Four posts hold the lid of a small racing drone above its floor; please design the post. The lid's underside must sit 23 mm above the floor's top face. An M2 screw comes through each plate on the post's axis and reaches up to 5 mm past the plate's face. Each can pull with 200 N when tightened.

At the front posts the camera's housing swings past with its flat side 2.0 mm from the post's axis, and it mustn't touch. The craft lands upside down now and then, so the posts also take knocks along their length. Every gram counts. It flies in dry weather. We use 16,000 a year.

The camera's side passes 2.0 mm from the axis, so a 4 mm post would rub. I take 3.5 mm round bar, which leaves 0.25 mm.

Aluminium 6061-T6 keeps it light. Around an M2 thread, π/4 × (3.5² − 2²) = 6.5 mm² of metal remains, and 200 N gives about 31 MPa, far below yield.

It is sawn, faced to 23 mm, drilled and tapped at both ends, then anodised black. The threads are 7 mm deep, so a screw that enters 5 mm can't bottom. The 1.6 mm tapping holes go to 8.5 mm, which gives the tap room to run out and leaves 6 mm solid in the middle. Both faces must be square, since they set the plates parallel. A 0.15 mm chamfer takes off the burr and keeps about three quarters of the narrow seating face.

The model, in FreeCAD:

```python
"""Standoff."""

import FreeCAD as App
import Part
from FreeCAD import Vector

M2 = 2
M2_PITCH = 0.4
STANDOFF_D, STANDOFF_L, STANDOFF_CHAMFER = 3.5, 23, 0.15
STANDOFF_THREAD, STANDOFF_BORE = 7, 8.5

post = Part.makeCylinder(STANDOFF_D / 2, STANDOFF_L, Vector(0, 0, -STANDOFF_L / 2))
rims = [e for e in post.Edges if isinstance(e.Curve, Part.Circle)]
post = post.makeChamfer(STANDOFF_CHAMFER, rims)

for end in (1, -1):
    mouth = Vector(0, 0, end * STANDOFF_L / 2)
    inward = Vector(0, 0, -end)
    thread = Part.makeCylinder(M2 / 2, STANDOFF_THREAD, mouth, inward)
    bore = Part.makeCylinder((M2 - M2_PITCH) / 2, STANDOFF_BORE, mouth, inward)
    post = post.cut(thread).cut(bore)

result = post
Part.show(result)
```
